A spray boom's outer wing folds forward by hand about an upright M12 pin. This part holds the pin's lower end to the fixed boom on the right; turned over, it holds the upper end on the left. Four are needed a year.

Take the pin axis at the boom's mid-height as datum. The boom's front face is 75 mm behind it, and the boom ends level with the pin, running inboard. A slot for M8 nuts lies 22.5 mm below mid-height. The wing's friction washer, 24 mm across, bears on this part 48.2 mm below mid-height, pressed with 2.9 kN; the bolt takes that force from the other side. A counterpart occupies everything above mid-height.

The 3 kg wing, its middle 230 mm from the pin, sees 3 g on bumps: about 90 N down and 200 N sideways at the pin. The wing must swing past freely. Wings are folded near posts, so collisions are not a load case. Rain and herbicide are.

The boom's upright face and the washer's level face call for an angle. It is laser-cut from 4.76 mm S235 sheet, folded once on a 4.8 mm inside radius and painted.

The web lies on the boom, 54 mm wide, and starts 4 mm from the boom's end so that it stays clear of the wing. It stops 0.5 mm short of mid-height, leaving room for the counterpart. Two 9 mm holes, 17 and 45 mm inboard of the pin, take screws in the lower slot.

The flange reaches 75 mm forward, its inner face 48.2 mm below mid-height, under the washer. It ends in a knuckle of 24 mm radius round a 12.5 mm hole, so the wing has no corner to catch. The 200 N on a 75 mm lever gives 15 N m; across the 54 mm root that is about 6.5 MPa. The 90 N down bends the sheet the thin way: 6.8 N m, or 33 MPa if this part carries it all, where S235 yields at 235. The clamping force passes straight through the flange, between washer and bolt.

The model, in build123d:

```python
"""Mirrored boom leaf."""

from build123d import *

ADD, CUT, COMMON = Mode.ADD, Mode.SUBTRACT, Mode.INTERSECT
Y = Vector(0, 1, 0)
Z = Vector(0, 0, 1)
CLEAR = {3: 3.4, 4: 4.5, 5: 5.5, 6: 6.6, 8: 9, 10: 10.5, 12: 12.5}
P = 45
HINGE_REACH, HINGE_KNUCKLE, HINGE_LEAF, HINGE_HOLES, HINGE_GAP = 75, 24, (4, 58), (17, 45), 0.5
HINGE_SHEET = 4.76
HINGE_BEND = 4.8
HINGE_HEIGHT = 106


def outline(points, plane=Plane.XY):
    """A sketch through corners (u, v) or (u, v, radius)."""
    if sum(a[0] * b[1] - a[1] * b[0] for a, b in zip(points, points[1:] + points[:1])) < 0:
        points = points[::-1]
    with BuildSketch(plane) as sketch:
        Polygon(*[p[:2] for p in points], align=None)
        for u, v, radius in (p for p in points if len(p) == 3):
            fillet(sketch.vertices().sort_by_distance((u, v, 0))[0], radius)
    return sketch.sketch


def rods(d, starts, way, length, mode=ADD):
    with Locations(*[Plane(start, z_dir=way) for start in starts]):
        Cylinder(d / 2, length, align=(Align.CENTER, Align.CENTER, Align.MIN), mode=mode)


def discs(d, z0, z1, at=((0, 0),), mode=ADD):
    rods(d, [(x, y, min(z0, z1)) for x, y in at], Z, abs(z1 - z0), mode)


def holes(d, z0, z1, at=((0, 0),)):
    discs(d, z0, z1, at, CUT)


def hinge_plan(side):
    """A hinge's flange, from the knuckle round the pin at the origin to the web."""
    near, far = (side * x for x in HINGE_LEAF)
    root = HINGE_REACH - 18
    with BuildSketch() as sketch:
        with BuildLine():
            Polyline((far, root), (far, HINGE_REACH), (near, HINGE_REACH), (near, root))
            knuckle = CenterArc((0, 0), HINGE_KNUCKLE, 158 if side > 0 else 200, 182)
            inner, outer = (knuckle @ 0, knuckle @ 1)[::side]
            Line((near, root), inner)
            Line((far, root), outer)
        make_face()
    return sketch.sketch


side = -1
height = HINGE_HEIGHT
up = -1

t, r, h, reach = HINGE_SHEET, HINGE_BEND, height / 2, HINGE_REACH
with BuildPart() as part:
    section = [(-reach, h), (reach, h, r + t), (reach, HINGE_GAP), (reach - t, HINGE_GAP), (reach - t, h - t, r), (-reach, h - t)]
    extrude(outline(section, Plane.YZ), reach, both=True)
    extrude(hinge_plan(side), h, dir=Z, mode=COMMON)
    holes(CLEAR[12], 0, h)
    rods(CLEAR[8], [(side * x, reach, P / 2) for x in HINGE_HOLES], -Y, t, CUT)
    if up < 0:
        mirror(about=Plane.XY, mode=Mode.REPLACE)

result = part.part
```
